A drone of 77 kg stands on three splayed legs, and this part joins a leg to the hub. We need 36 a year.

Datum: the hub's axis at the underside of its deck, r outward, z up, mm. Screws come down through the deck: M5 at r 386, ±50 aside, and r 420, ±30 aside; M12 at r 414, in the middle. A 12 mm cable way lies at r 386.

The M12 pulls the leg's socket up with 40 kN against a level seat at z -9. The socket is 42 mm across and 116 long, and runs down and outward at 15° from vertical. A hard landing puts 630 N upward on the foot, 282 mm outside the seat: 178 N m.

On two of the three, a cargo strut pulls down with about 120 N on an M4 screw at r 398, on a level face at z -103.5.

Stay within the arm block above, 178 wide at r 400 and 92 at r 455, and clear of the belly's skin at r 370. It works outdoors.

The leg's moment goes into the seat, so the top is a solid 9 mm flange there. The M12's 40 kN presses on it with about 32 MPa and keeps the joint shut up to 40 kN × 5.8 mm = 232 N m, against 178. The flange also gives the four M5 screws 9 mm of thread. Pockets lighten only its sides; the middle stays whole.

Below it, the strut needs a face 94 mm lower. I mill the piece from 6061 as a faceted shell with 2 mm walls, open at the back, where the cutter goes in. An 8 mm sole takes the strut's M4 thread. At 36 a year a casting die wouldn't pay.

The leg leaves through a 42.6 mm bore in the sloping front. That is 0.3 mm of clearance a side, so the socket sits on its seat and not on the thin wall. The back ends at r 375, 5 mm short of the belly.

The model, in CadQuery:

```python
"""Leg bracket. x runs outward from the hub's axis; z = 0 lies 56.5 mm above the deck's underside."""

import math

import cadquery as cq

CLEAR = {3: 3.4, 4: 4.5, 5: 5.5, 6: 6.6, 8: 8.5, 12: 13.5}
SHEET = 1.5
BLOCK_FOOT = -55
NOSE_R = 455
NOSE_HALF = 46
HIP_R, HIP_HALF = 400, 89
BLOCK_WALL = 2
CAVITY_R = 8.5
FLOOR_HOLES = [(r, side * t) for r, t in ((386, 50), (420, 30)) for side in (-1, 1)]
CABLE_HOLE_R, CABLE_HOLE_D = 386, 12
DECK_UNDER = BLOCK_FOOT - SHEET
BRACKET_BACK = 375
LEG_FLANGE = 9
BRACKET_SOLE = 8
FLANGE_SIDE_POCKET = [(381, 63), (409, 39), (450, 39), (397, 81), (381, 81)]  # for lightness
FLANGE_POCKET_PAST = 3  # below the flange, so that no feather edge stays in the cavity's rounded corners
CHIN_R, CHIN_HALF, CHIN_Z = 406, 18, -160
JAW_HALF, JAW_Z = 56, -135
STRUT_R = 398
LEG_R, LEG_SPLAY = 414, 15
LEG_SEAT = DECK_UNDER - LEG_FLANGE
LEG_SOCKET_D = 42
LEG_SOCKET_L = 116
LEG_SCREW = 12
LEG_WAY = (LEG_SOCKET_D + 0.6, 6.5)  # the bore through the bracket's chin: diameter, start


def facet(a, b, c):
    """The plane through three corners, taken anticlockwise as seen from outside."""
    a, b, c = cq.Vector(*a), cq.Vector(*b), cq.Vector(*c)
    return cq.Plane(origin=a, xDir=b - a, normal=(b - a).cross(c - a))


def facet_pair(a, b, c):
    return [facet(a, b, c), facet(*[(x, -y, z) for x, y, z in (a, c, b)])]


CHIN = facet((NOSE_R, 0, DECK_UNDER), (CHIN_R, 0, CHIN_Z), (CHIN_R, 1, CHIN_Z))
JAW_R = CHIN_R + (NOSE_R - CHIN_R) * (JAW_Z - CHIN_Z) / (DECK_UNDER - CHIN_Z)
JOWLS = facet_pair((NOSE_R, NOSE_HALF, DECK_UNDER), (JAW_R, JAW_HALF, JAW_Z), (HIP_R, HIP_HALF, DECK_UNDER))
JAWS = [
    *facet_pair((0, HIP_HALF, DECK_UNDER), (1, HIP_HALF, DECK_UNDER), (0, JAW_HALF, JAW_Z)),
    *facet_pair((0, JAW_HALF, JAW_Z), (1, JAW_HALF, JAW_Z), (0, CHIN_HALF, CHIN_Z)),
]
LEG_AXIS = cq.Plane(
    origin=(LEG_R, 0, LEG_SEAT),
    xDir=(0, 1, 0),
    normal=(math.sin(math.radians(LEG_SPLAY)), 0, -math.cos(math.radians(LEG_SPLAY))),
)  # z runs down the leg


def cut_block(low, high, inset=0):
    """A box between two corners, less all that lies outside the facets, which may be moved inward."""
    body = cq.Workplane("XY", origin=low).box(*(b - a for a, b in zip(low, high)), centered=False)
    for plane in (CHIN, *JOWLS, *JAWS):
        body = body.cut(cq.Workplane(plane).workplane(offset=-inset).rect(2000, 2000).extrude(500))
    return body


def rounded(core, radius):
    """A convex core grown by a radius, so that all its edges are round."""
    return core.union(core.solids().shell(radius))


cavity = rounded(
    cut_block(
        (BRACKET_BACK - 20, -HIP_HALF, CHIN_Z + BRACKET_SOLE + CAVITY_R),
        (NOSE_R, HIP_HALF, DECK_UNDER - LEG_FLANGE - CAVITY_R),
        inset=BLOCK_WALL + CAVITY_R,
    ),
    CAVITY_R,
)

# Over a leg the middle of the flange stays solid.
flange_pocket = (
    cq.Workplane("XY", origin=(0, 0, DECK_UNDER))
    .polyline(FLANGE_SIDE_POCKET)
    .close()
    .extrude(-(LEG_FLANGE + FLANGE_POCKET_PAST))
    .edges("|Z")
    .fillet(5.5)
)

# the socket passes through the chin
leg_way = cq.Workplane(LEG_AXIS).workplane(offset=LEG_WAY[1]).circle(LEG_WAY[0] / 2).extrude(LEG_SOCKET_L)

strut_hole = (
    cq.Workplane("XY", origin=(STRUT_R, 0, CHIN_Z))
    .circle(4 / 2)
    .extrude(BRACKET_SOLE + 5)
)

bracket = (
    cut_block((BRACKET_BACK, -HIP_HALF, CHIN_Z), (NOSE_R, HIP_HALF, DECK_UNDER))
    .cut(cavity)
    .cut(flange_pocket)
    .cut(flange_pocket.mirror("XZ"))
    .copyWorkplane(cq.Workplane("XY", origin=(0, 0, DECK_UNDER)))
    .pushPoints(FLOOR_HOLES)
    .hole(5, LEG_FLANGE + 3)
    .pushPoints([(CABLE_HOLE_R, 0)])
    .hole(CABLE_HOLE_D, LEG_FLANGE + 1)
    .pushPoints([(LEG_R, 0)])
    .hole(CLEAR[LEG_SCREW], LEG_FLANGE + 1)
    .cut(strut_hole)
    .cut(leg_way)
)

result = bracket
```
